A palletizing station stands on a low steel base that widens at one end. This part closes the base's left side, from the rear to the end of the wide part. 300 a year.

Datum: floor, base centreline and rear end; x forward, y left.

- The deck's underside is at z = 195. Its edge runs at y = 375 to x = 1,450, then out to y = 757 and on to x = 1,720.
- End plates, 2.5 thick, close the base at x = 0 and x = 1,720.
- An outrigger, 80 x 100, slides in along y directly under the deck and against the front end plate. It needs 3 of play in width and height. It slides in a folded beam of 4 mm sheet, whose end is welded to this part's inside: the beam's web lies at x = 1,630.5 to 1,634.5, and its bottom at z = 88 to 92.
- A removable hatch, 190 x 60 x 4, lies on the face at x = 1,450, centred at y = 600, z = 140. Two M4 screws hold it, 80 each side of its centre. An M12 sensor with its plug passes behind it. With the hatch off, a hand must reach under the deck.
- Pallets are shoved against this side. The floor may be uneven.

The edge has two corners, so I fold one strip of 2.5 mm S235 twice instead of welding three plates at the places that pallets strike. It is laser cut, and the bends have a 2.5 mm inner radius.

It runs from z = 4 to 195: 191 high, clear of small bumps in the floor and tight under the deck for welding. Its ends stop at x = 2.5 and 1,717.5, against the end plates.

The outrigger's notch is 83 x 103, which is the tube plus 3 each way. It is open at the top and front, because deck and end plate close those sides.

The hatch covers a window of 130 x 44 with 6 mm corners. That passes a hand, the sensor and its plug, and leaves the hatch 8 mm of bearing above and below. Two 5.4 mm holes beside it take pressed-in M4 nuts, since 2.5 mm of sheet holds too few threads for screws that are often undone.

The part in OpenSCAD (millimetres):

```openscad
// Left skirt. Runs along the base and round the wing; the outrigger passes its notch.

$fn = 96;
eps = 0.01;

SIDES = [1, -1];
CLINCH_4 = 5.4;
BASE_LONG = 1720;
BASE_HALF = 375;
WING_X = 1450;
WING_HALF = 757;
DECK_TOP = 198;
DECK = 3;
SKIRT = 2.5;
SKIRT_FOOT = 4;
DECK_UNDER = DECK_TOP - DECK;
PAD_Z = 140;
WING_PAD_Y = 600;
HATCH_WINDOW = [130, 44];  // the window behind the hatch
HATCH_SCREW = 80;          // the distance of the hatch's screws from its centre
OUTRIGGER = [80, 100, 2.5];
WING_SHEET = 4;            // the sheet of the beam that the outrigger slides in
WING_PLAY = [3, 3];        // the outrigger's play in it along x and z
WING_WEB = BASE_LONG - SKIRT - OUTRIGGER[0] - WING_PLAY[0] - WING_SHEET;

end = BASE_LONG - SKIRT;

function arc(centre, radius, from, to) = [
    for (i = [0 : $fn / 4])
        let (a = from + (to - from) * i / ($fn / 4))
            centre + radius * [cos(a), sin(a)]
];

module oblong(long, wide, radius) {
    offset(r = radius)
        square([long - 2 * radius, wide - 2 * radius], center = true);
}

// Sheet folded to an open section; the bend radius is one thickness.
module folded() {
    wing_bend = [WING_X + 2 * SKIRT, WING_HALF - 2 * SKIRT];
    base_bend = [WING_X - SKIRT, BASE_HALF + SKIRT];
    polygon(concat(
        [[end, WING_HALF]],
        arc(wing_bend, 2 * SKIRT, 90, 180),
        arc(base_bend, SKIRT, 0, -90),
        [[SKIRT, BASE_HALF], [SKIRT, BASE_HALF - SKIRT]],
        arc(base_bend, 2 * SKIRT, -90, 0),
        arc(wing_bend, SKIRT, 180, 90),
        [[end, WING_HALF - SKIRT]]
    ));
}

module outrigger_notch() {
    x = WING_WEB + WING_SHEET;
    z = DECK_UNDER - OUTRIGGER[1] - WING_PLAY[1];
    translate([x, WING_HALF - SKIRT - eps, z])
        cube([end - x + eps, SKIRT + 2 * eps, DECK_UNDER - z + eps]);
}

module hatch_openings() {
    translate([WING_X - eps, WING_PAD_Y, PAD_Z])
        rotate([90, 0, 90]) {
            linear_extrude(SKIRT + 2 * eps)
                oblong(HATCH_WINDOW[0], HATCH_WINDOW[1], 6);
            for (j = SIDES)
                translate([j * HATCH_SCREW, 0, 0])
                    cylinder(d = CLINCH_4, h = SKIRT + 2 * eps);
        }
}

difference() {
    translate([0, 0, SKIRT_FOOT])
        linear_extrude(DECK_UNDER - SKIRT_FOOT)
            folded();
    outrigger_notch();
    hatch_openings();
}
```
